- Carries the push and pull of a clamp's air cylinder to a sliding rod end: 1,434 N out and 1,273 N back at 8 bar.
- Runs through a 16 mm bush, U-cup seal and wiper over a 64.3 mm stroke.
- From the piston's front face to the rod end's face is 157.5 mm.
- The rod end has an M12 × 1.25 thread, usable for 18 mm, and needs tightening with a spanner.
- The piston is oval and cannot turn in its tube, and the linkage sets the rod end's angle. The two must therefore be lined up at assembly. The piston offers a socket 8 mm deep and an M6 screw that reaches 11 mm into the rod. An O-ring in the socket, 1.5 to 3.5 mm below the piston's front face, seals on the rod.
- The rod enters its seals piston end first, with the rod end already on.
- 1,500 a year.

The seals need a hard, smooth surface, and 16 mm shafting can be bought ground and hard-chromed. I saw it to length and work only the ends and two flats.

The piston end stays plain. It sits 8 mm deep in the socket and is tapped M6, so the piston can be turned into line before its screw is tightened; a thread there would fix the angle by chance. This end is bevelled from 13.8 to 16 mm over 3 mm, so that it opens the seals without cutting them.

The other end has a 16 mm stud, M12 × 1.25, with a shoulder to tighten against. The thread's 10.2 mm undercut is the smallest section, and the pull there is only 1,273 / 81.7 = 16 MPa.

Spanner flats, 14 mm across, lie 5 to 15 mm behind the shoulder. Even with the rod drawn in, they stay more than 30 mm outside the wiper.

The part in build123d (millimetres):

```python
"""Piston rod. z = 0 lies in the piston's face; the end in the piston is bevelled to pass the seals."""

import math
from build123d import *

DOWN = (Align.CENTER, Align.CENTER, Align.MAX)
DRILL_POINT = 140
LEAD_IN = 0.5
TAP_DRILL = {3: 2.5, 5: 4.2, 6: 5, 8: 6.8, 10: 8.5}
SHAFT_X, SHAFT_Y = 31, 115
CRANK = 33
LINK_CENTRES = SHAFT_X  # the links stand square to the rod when the arm is closed
OVER_CENTRE = 0.4  # the rod end runs this far past dead centre and locks
END_THREAD, END_TAPPED, END_DRILLED = 6, 12.5, 16
ROD_END_TAIL = 38
ROD_D = 16
ROD_THREAD = 12
ROD_STUD, RELIEF_W, RELIEF_D, ROD_BEVEL_L, ROD_BEVEL_D = 16, 3, 10.2, 3, 13.8
ROD_SOCKET = 8
FLATS, FLATS_L, FLATS_BEHIND = 14, 10, 10
FLANGE_L = 10
FRONT_L = 31
TUBE_Y = -FLANGE_L - FRONT_L
SPIGOT_L = 5.5
PISTON_GAP = 0.6


def crank_pin(angle):
    """Where the lever's pin stands with the arm that far open."""
    return SHAFT_X - CRANK * math.sin(math.radians(angle)), SHAFT_Y + CRANK * math.cos(math.radians(angle))


def slider_pin(angle):
    """The y of the rod end's pin with the arm that far open."""
    x, y = crank_pin(angle)
    return y - math.sqrt(LINK_CENTRES**2 - x**2)


PIN_CLOSED = slider_pin(0) + OVER_CENTRE
ROD_L = PIN_CLOSED - ROD_END_TAIL - (TUBE_Y - SPIGOT_L - PISTON_GAP)  # from the piston's face to the rod end


def blind_hole(thread, core, tapped, drilled):
    """A tapped or drilled hole down from z = 0, ending in the drill's point."""
    with BuildPart() as hole:
        Cylinder(thread / 2, tapped, align=DOWN)
        Cylinder(core / 2, drilled, align=DOWN)
        with Locations((0, 0, -drilled)):
            Cone(0, core / 2, core / 2 / math.tan(math.radians(DRILL_POINT / 2)), align=DOWN)
    return hole.part


plain = [(0, -ROD_SOCKET), (ROD_BEVEL_D / 2, -ROD_SOCKET), (ROD_D / 2, ROD_BEVEL_L - ROD_SOCKET)]
stud = [(ROD_D / 2, -LEAD_IN), (ROD_D / 2 - LEAD_IN, 0), (RELIEF_D / 2, 0), (RELIEF_D / 2, RELIEF_W), (ROD_THREAD / 2, RELIEF_W), (ROD_THREAD / 2, ROD_STUD - 1), (ROD_THREAD / 2 - 1, ROD_STUD), (0, ROD_STUD)]
with BuildPart() as rod:
    with BuildSketch(Plane.XZ):
        Polygon(*plain, *[(r, ROD_L + z) for r, z in stud], align=None)
    revolve(axis=Axis.Z)
    with Locations(Location((0, 0, -ROD_SOCKET), (180, 0, 0))):
        add(blind_hole(END_THREAD, TAP_DRILL[END_THREAD], END_TAPPED, END_DRILLED), mode=Mode.SUBTRACT)
    with Locations(*[(way * (FLATS + ROD_D) / 2, 0, ROD_L - FLATS_BEHIND) for way in (1, -1)]):  # spanner flats
        Box(ROD_D, ROD_D, FLATS_L, mode=Mode.SUBTRACT)

result = rod.part
```
